Two mirrored fingers on a small robot pick up a drink can, 61 mm in diameter, that stands on the floor. Design the left one.

Datum: the jaw's axis, x forward, y outward, z up, with the jaw pointing straight ahead.
- Its carrier has a flat outer face at y = 25, with four captive M2 nuts on a 16 mm square centred at x = 15.5, z = 0.
- The other jaw's axis is 38 mm away, at y = −38. The jaws turn from 55° open to 15° past straight, where the tips should meet.
- The can is held with its centre 50.5 mm ahead of the axes, midway between them. Its middle is about 33 mm below z = 0.
- Closing should pull the can toward the robot.
- Squeeze: 11 N. A rubber facing, 2 mm thick, is added to the inner side.

One hundred a year.

The can's middle is well below the carrier, so the blade drops 14 mm from the root and grips nearer to it. Root and blade are one piece of 2 mm 5052, laser cut and folded twice.

The first bend turns the blade inward by 19°. With the jaw 8.5° past straight on the can, the blade lies 27.5° to the centre line, and nearly half of the squeeze pushes the can back. Rubber friction of 0.5 resists with almost as much, so the draw must be tested. Further out it fails: with the can 10 mm ahead of its place the blade lies at only 23.5°, 0.40 of the squeeze pushes back and friction resists with 0.46. The can is then gripped where it stands; closing pulls it in over the last 2.5 mm at most. So the finger as drawn misses the need to pull the can in. A second bend of 15° brings the last 18 mm almost parallel to the root. The faced tips meet at the end of the travel.

The blade must be made steeper, and start further out: FINGER_RUNS of (51, 30, 18) and FINGER_TURNS of (-30, 29). With the can 10 mm ahead of its place the blade then lies at 32.7°; 0.54 of the squeeze pushes back and friction resists with 0.42. The jaws still close on the can in its place at about 8.5° past straight, and the faced tips still meet at 15°. The stress worked out below rises to about 38 MPa. The draw must still be tested, as friction above 0.64 would stop it there.

The root is 24 mm high, the blade 20 mm. Both bends lie in the blade, where its height is constant. The stress is highest at the front screws: 11 N × 39 mm on 13 mm³ is about 33 MPa. The lower corner between root and blade has a 12 mm radius, the others 3 mm.

CAD program (build123d, mm):

```python
"""Left finger. Its root lies on y = 0; the blade turns in, then runs on nearly straight.
The origin is the middle of the four screw holes, on the carrier's face: x = 15.5, y = 25 from the jaw's axis."""

from build123d import *

M2_HOLE = 2.2
SQUARE = 16  # the root is screwed to its carrier by four M2 on this square
FINGER_T = 2  # also its inner bend radius
FINGER_HEEL, FINGER_ROOT, FINGER_ROOT_W = 12, 29, 24
FINGER_W, FINGER_DROP, FINGER_SLOPE = 20, 14, (15, 28)
FINGER_RUNS, FINGER_TURNS = (44, 41, 18), (-19, 15)
FINGER_R, FINGER_THROAT_R = 3, 12
BOTH = (1, -1)
SQUARE_HOLES = [(a * SQUARE / 2, b * SQUARE / 2) for a in BOTH for b in BOTH]


def folded(start, heading, runs, turns, thickness, radius):
    """Section of a folded strip, along its middle line: flat runs, with a bend between each two."""
    at, ahead = Vector(start), Vector(1, 0).rotate(Axis.Z, heading)
    with BuildSketch() as section:
        with BuildLine():
            for run, turn in zip(runs, (*turns, 0)):
                at = Line(at, at + ahead * run) @ 1
                if turn:
                    at = JernArc(at, ahead, radius + thickness / 2, turn) @ 1
                    ahead = ahead.rotate(Axis.Z, turn)
        trace(line_width=thickness)
    return section.sketch


def finger_side(tip):
    """A finger seen from the side: the root that is screwed on, and the blade that drops below it."""
    root, top, low = FINGER_ROOT_W / 2, FINGER_W / 2 - FINGER_DROP, -FINGER_W / 2 - FINGER_DROP
    with BuildSketch() as side:
        Polygon((-FINGER_HEEL, -root), (FINGER_SLOPE[0], -root), (FINGER_SLOPE[1], low), (tip, low), (tip, top), (FINGER_ROOT, top), (FINGER_ROOT, root), (-FINGER_HEEL, root), align=None)
        throat = (FINGER_SLOPE[0], -root)
        fillet(side.vertices().sort_by_distance(throat)[1:], FINGER_R)
        fillet(side.vertices().sort_by_distance(throat)[0], FINGER_THROAT_R)
        with Locations(*SQUARE_HOLES):
            Circle(M2_HOLE / 2, mode=Mode.SUBTRACT)
    return side.sketch


with BuildPart() as part:
    extrude(folded((-FINGER_HEEL, FINGER_T / 2), 0, FINGER_RUNS, FINGER_TURNS, FINGER_T, FINGER_T), amount=2 * FINGER_W, both=True)
    with BuildSketch(Plane.XZ):
        add(finger_side(sum(FINGER_RUNS)))
    extrude(amount=2 * FINGER_W, both=True, mode=Mode.INTERSECT)
    fillet([e for e in part.faces().sort_by(Axis.X)[-1].edges() if e.length < 2 * FINGER_T], FINGER_R)

result = part.part
```
